Inside a toy drone's belly, something must enclose the battery, keep it off the circuit board and hold the door's hinge pins in. Datum: inner face of the belly's floor, z = 0, craft centre, y forward.

The battery is 25 wide, up to 44 long and 7.5 high, 14 g, on foam that needs 2.1 mm under it. It sits with its front near y = 24.5; its lead leaves at the rear, at x = 9.8. The board's underside is at z = 13.1 and wants support at (±13.1, ±13). Solder tails hang under the board's ends, but not within 11 mm of its middle. Screws 1.4 × 4 come up through the 0.9 mm floor at (±15.9, −19) and (±15.9, 23), in 3.1 mm nests. The door's 2.2 mm pins lie in open troughs on the axis y = 28, z = −0.9, from x = 13.5 to 15.4 each side. Door ribs, 1.8 high, pass forward at x = ±8.8 to ±12.1. We need 200,000 a year.

An upturned box does all three jobs in one moulding. I choose PP because it is light and the loads are small: a 14 g battery and the door's pins.

The room is 27 × 48 × 9.6 mm with 0.85 mm walls. Two chamfered stops at the rear leave 45 mm for the battery, and the space beside them lets its lead turn out through a 5 mm notch. The roof stays closed at both ends, where solder tails could pierce the pouch. Over the middle 22 mm roof and upper walls are left out, which saves weight.

Two cheeks run forward over the troughs. Each is hollowed to the pins' 2.4 mm running circle, so screwing down the cage also captures the door. Two small notches in the front wall pass the door's ribs. Four 1.6 mm posts carry the board, and four 3 mm bosses take the screws. Everything opens downward or upward, so the tool needs no slides.

The model, in CadQuery:

```python
"""Battery cage. Walls and roof of the battery bay, screwed to the belly; its two cheeks shut the door's pins in their troughs, and its posts stand under the board, just inboard of the solder tails at its ends. Here z = 0 is the board's underside; the inner face of the belly's floor lies at FLOOR_Z, -13.1."""

import math
import cadquery as cq

WALL = 0.9
DRAFT = 1
FINE_DRAFT = 0.6
BELLY_Z = -14
SMALL_PILOT = 1.1
SMALL_BOSS_D = 3
FLOOR_Z = BELLY_Z + WALL
BAY_W, BAY_H, BAY_REAR, BAY_FRONT, CAGE_WALL = 27, 9.6, -23, 25, 0.85
BAY_TOP = FLOOR_Z + BAY_H
BAY_WINDOW_L = 22  # only where the board has no solder tails
CAGE_SCREWS, CAGE_BOSS_H = [(side * 15.9, y) for side in (-1, 1) for y in (-19, 23)], 4.6
HINGE_Y = 28
HINGE_Z = BELLY_Z
PIN_D, PIN_PLAY, PIN_END = 2.2, 0.2, 15.4
DOOR_RIB_H = 1.8
DOOR_RIB_X = 11.6
DOOR_SHORT_RIB_X = 9.3
CELL_ROOM = 45
CELL_STOPS_X = (-8, 3)
CELL_LEAD_X = 9.8
BOARD_Z = 0
BOARD_RESTS = (26.2, 26)
AT_CAGE_SCREWS = [cq.Location((x, y, 0), (0, 0, 1), 0 if x > 0 else 180) for x, y in CAGE_SCREWS]


def tan(degrees):
    return math.tan(math.radians(degrees))


def rib(points, length, width, z0, z1, draft=DRAFT):
    """A rib or slot at each point, at its true size at z0, that widens toward z1."""
    flare = 2 * abs(z1 - z0) * tan(draft)
    return (
        cq.Workplane("XY", origin=(0, 0, z1))
        .pushPoints(points)
        .rect(length + flare, width + flare)
        .extrude(z0 - z1, taper=draft)
    )


def bay_box(wall):
    return (
        cq.Workplane("XY", origin=(0, (BAY_REAR + BAY_FRONT) / 2, FLOOR_Z))
        .rect(BAY_W + 2 * wall, BAY_FRONT - BAY_REAR + 2 * wall)
        .extrude(BAY_TOP + wall - FLOOR_Z, taper=DRAFT)
    )


def cage_room():
    """The room for the cell up to its chamfered stops, the ways of the door's ribs and pins and of the cell's lead, and the screws' pilots; all open downward."""
    stop = BAY_FRONT - CELL_ROOM
    stop_chamfer = (
        cq.Workplane("YZ")
        .polyline([
            (stop - 5 * tan(30), FLOOR_Z - 1),
            (stop + tan(30), FLOOR_Z - 1),
            (stop + tan(30), FLOOR_Z + 5),
        ])
        .close()
        .extrude(BAY_W / 2, both=True)
    )
    stop_ribs = rib(
        [(x, BAY_REAR) for x in CELL_STOPS_X],
        CAGE_WALL, 2 * (stop - BAY_REAR), FLOOR_Z, BAY_TOP, FINE_DRAFT,
    ).cut(stop_chamfer)

    door_rib_x = (DOOR_RIB_X + DOOR_SHORT_RIB_X) / 2
    door_ribs = rib(
        [(side * door_rib_x, BAY_FRONT + WALL / 2) for side in (-1, 1)],
        DOOR_RIB_X - DOOR_SHORT_RIB_X + 1.8, 1.6, FLOOR_Z + DOOR_RIB_H + 0.4, FLOOR_Z - 1,
    )
    lead = rib([(CELL_LEAD_X, BAY_REAR - WALL / 2)], 5, 2, FLOOR_Z + 6, FLOOR_Z - 1, 3)
    pilots = (
        cq.Workplane("XY", origin=(0, 0, FLOOR_Z))
        .pushPoints(CAGE_SCREWS)
        .circle(SMALL_PILOT / 2)
        .extrude(CAGE_BOSS_H - WALL)
    )

    room = bay_box(0).cut(stop_ribs).union(door_ribs).union(lead).union(pilots)
    for side in (1, -1):
        pin = (
            cq.Workplane("YZ", origin=(side * BAY_W / 2, HINGE_Y, HINGE_Z))
            .circle((PIN_D + PIN_PLAY) / 2)
            .extrude(side * (PIN_END + 1 - BAY_W / 2))
        )
        room = room.union(pin)
    return room


boss_x, boss_y = CAGE_SCREWS[-1]
boss_l = boss_x - BAY_W / 2 - WALL / 3
boss = (
    cq.Workplane("XY", origin=(0, 0, FLOOR_Z))
    .moveTo(-boss_l, -SMALL_BOSS_D / 2)
    .lineTo(0, -SMALL_BOSS_D / 2)
    .threePointArc((SMALL_BOSS_D / 2, 0), (0, SMALL_BOSS_D / 2))
    .lineTo(-boss_l, SMALL_BOSS_D / 2)
    .close()
    .extrude(CAGE_BOSS_H, taper=DRAFT)
)

cage = bay_box(CAGE_WALL).cut(rib([(0, 0)], BAY_W + 6, BAY_WINDOW_L, FLOOR_Z + 2.4, 0, 3))
for place in AT_CAGE_SCREWS:
    cage = cage.union(cq.Workplane(obj=boss.val().moved(place)))

cheeks = rib(
    [(side * (BAY_W + 1.8) / 2, (boss_y + 1 + HINGE_Y + PIN_D) / 2) for side in (-1, 1)],
    1.2, HINGE_Y + PIN_D - boss_y - 1, FLOOR_Z + 3.2, FLOOR_Z,
)

post_z = BAY_TOP + CAGE_WALL / 2
posts = (
    cq.Workplane("XY", origin=(0, 0, post_z))
    .rarray(*BOARD_RESTS, 2, 2)
    .circle(1.6 / 2 + (BOARD_Z - post_z) * tan(DRAFT))
    .extrude(BOARD_Z - post_z, taper=DRAFT)
)

result = cage.union(cheeks).union(posts).cut(cage_room())
```
